The lower end of a robot's forearm has a 48 mm opening onto cables and screws, just above the moving wrist. It needs a lid.

Heights are measured from the wrist's axis, up the forearm:

- Seat: a 58 mm round recess with its floor at 68.3 mm.
- Two M2 threads in that floor, 3.5 mm deep, opposite each other on a 52.5 mm circle.
- The wrist swings below. Lid and fasteners must stay above 65 mm. Within 15 mm of the opening's middle the wrist's shell reaches up to 66.6 mm at full pitch, and the lid must stay above that.
- The lid keeps fingers and dropped screws out. It carries no load and is removed only for service.
- 200 a year, for dry rooms.

From the seat at 68.3 down to the limit at 65 there are 3.3 mm for lid and screw heads together. An M2 cap head is 2 mm high, so the lid may be 1.3 mm thick at most. A disc of 1 mm sheet puts the heads at 65.3; at 1.5 mm they would reach 64.8 and pass the limit. In the middle, where there are no heads, the 1 mm disc's underside lies at 67.3 and clears the wrist's shell by 0.7 mm.

At that thickness aluminium stays flat over a 48 mm opening, and a laser cuts disc and holes in one go from 5052 sheet. The disc is 57.5 mm across, 0.25 mm clear all round, with two 2.4 mm holes. M2 × 4 screws then have 3 mm in the 3.5 mm threads. It is tumbled to break the edges and powder coated.

CAD program (CadQuery, mm):

```python
"""Forearm hatch. z = 0 lies on the seat, 68.3 above the wrist's axis, and z points down toward the wrist."""

import cadquery as cq

CLEAR = {2: 2.4, 2.5: 2.9, 3: 3.4, 4: 4.5, 5: 5.5}  # ISO 273 medium
HATCH_D = 58
HATCH_T = 1
HATCH_PCD = 52.5


def make_hatch():
    return (
        cq.Workplane("XY")
        .circle((HATCH_D - 0.5) / 2)
        .extrude(HATCH_T)
        .pushPoints([(0, HATCH_PCD / 2), (0, -HATCH_PCD / 2)])
        .circle(CLEAR[2] / 2)
        .cutThruAll()
    )


result = make_hatch()
```
